Four million of these a year will earth solar modules. Each sits in the underside of an anodised aluminium clamp and must carry fault current from the module's frame into the clamp.

Take the clamp's underside as datum. The seat is a blind hole, 2.4 mm in diameter and 2.0 mm deep to the start of its 118 degree drill point. It is anodised too, so you have to break through on both sides. Nothing else retains the pin.

As the clamp is tightened, the frame comes up against the datum face and must end flat on it. Up to 800 N per pin is available to get there. Before that, frames slide in with 1.5 mm of room under the datum, and you may not touch them. Expect rain and frost.

The pin has to pierce the frame and then get out of the way, so its point is slim: a cone 1.3 mm long, 0.9 mm at the root and 0.1 mm at the tip. That leaves 0.2 mm over a frame sliding in.

At 800 N the root sees 800 / 0.64 mm² = 1,250 MPa. Soft stainless would fold, so it is 420, hardened.

The shank is 2.5 mm in a 2.4 mm hole. It is knurled, so the press fit cuts through the seat's anodising and holds the pin. The back is coned at 118 degrees to bed on the drilled floor, which takes the thrust. Around the point a flat shoulder lies flush with the datum face and gives a hollow punch something to press on.

Four million solid, round pieces this small suit cold heading, with the knurl rolled afterwards.

The part in OpenSCAD (millimetres):

```openscad
// Bonding pin. The shoulder, which takes the hollow press punch, lies on z = 0.

$fn = 96;

SEAT_D = 2.4;
PIN_D = 2.5;  // knurled, so that it cuts through the anodising of its seat
PIN_LENGTH = 2;
PIN_END_D = 0.5;  // its back is coned, to bed on the floor of its seat
POINT_D = 0.9;
POINT_TIP_D = 0.1;
POINT_LENGTH = 1.3;
DRILL_POINT = 118;

function point_depth(d) = d / 2 / tan(DRILL_POINT / 2);

shank = PIN_LENGTH - point_depth(PIN_D - SEAT_D);

rotate_extrude()
    polygon([
        [0, -POINT_LENGTH],
        [POINT_TIP_D / 2, -POINT_LENGTH],
        [POINT_D / 2, 0],
        [PIN_D / 2, 0],
        [PIN_D / 2, shank],
        [PIN_END_D / 2, shank + point_depth(PIN_D - PIN_END_D)],
        [0, shank + point_depth(PIN_D - PIN_END_D)],
    ]);
```
